- Upright in the middle of each long side of a cargo case that hangs from its top edges. It links the top band to the floor's edge.
- Datum: underside of the case; z up.
- Below: the upright leg of an aluminium floor angle, 2 mm thick, with its top edge at z 25. Weld to it.
- Outside: an aluminium band, whose two flange edges meet the post at z 408 and z 568. Weld to them.
- Inside: a 4 mm plywood side panel, bonded on.
- The outer face must be flush with the angle's.
- Load: 135 kg of cargo at 3 g. The middle upright takes about 1.2 kN in tension.
- Outdoors, rough handling; 80 a year.

The post must lie flush with a 2 mm angle and give the plywood a flat face, so it is a flat 2 mm strip, cut by laser. I choose 5052 because it loses less at a weld than a heat-treated alloy does.

It runs from the angle's edge at z 25 to the top at z 568, which is 543 mm. At 50 mm wide it has 100 mm² of section, so 1.2 kN gives 12 MPa. The width serves the bond with the panel more than the pull.

The foot is the place to look after, since it is welded edge to edge. There the strip flares from 50 to 94 mm over its last 45 mm. That nearly doubles the seam and spreads the pull along the angle, and it braces the post when the case is knocked lengthwise. A 20 mm radius eases the start of the flare.

The part in build123d (millimetres):

```python
"""Case post, drawn flat: y runs up it from its middle, which lies 296.5 above the case's underside, and z runs outward from the plywood."""

from build123d import *

CASE_L = 1340
CASE_W = 580
CASE_H = 568
EDGING = (25, 2)
CASE_POST = 50
GUSSET = (22, 45)


def outline(points, radius=0, mode=Mode.ADD):
    """A polygon with rounded corners: one radius for all, or one for each."""
    radii = radius if isinstance(radius, (list, tuple)) else [radius] * len(points)
    area = sum(a[0] * b[1] - a[1] * b[0] for a, b in zip(points, [*points[1:], points[0]]))
    with BuildSketch() as sketch:
        Polygon(*(points if area > 0 else points[::-1]), align=None)
        rounded(sketch, points, radii)
    add(sketch.sketch, mode=mode)


def symmetric(half, radius=0, mode=Mode.ADD):
    """The outline that is given by its right half."""
    radii = list(radius) if isinstance(radius, (list, tuple)) else [radius] * len(half)
    outline([*half, *[(-u, v) for u, v in half[::-1]]], radii + radii[::-1], mode)


def rounded(sketch, points, radii):
    for point, radius in zip(points, radii):
        if radius:
            fillet(sketch.vertices().sort_by_distance(point)[0], radius)


EDGINGS = {"corner": CASE_H - EDGING[0], "long": CASE_L, "short": CASE_W}

half, (wide, high) = EDGINGS["corner"] / 2, GUSSET
with BuildPart() as part:
    with BuildSketch():
        symmetric([(CASE_POST / 2 + wide, -half), (CASE_POST / 2, high - half), (CASE_POST / 2, half)], (0, 20, 0))
    extrude(amount=EDGING[1])

result = part.part
```
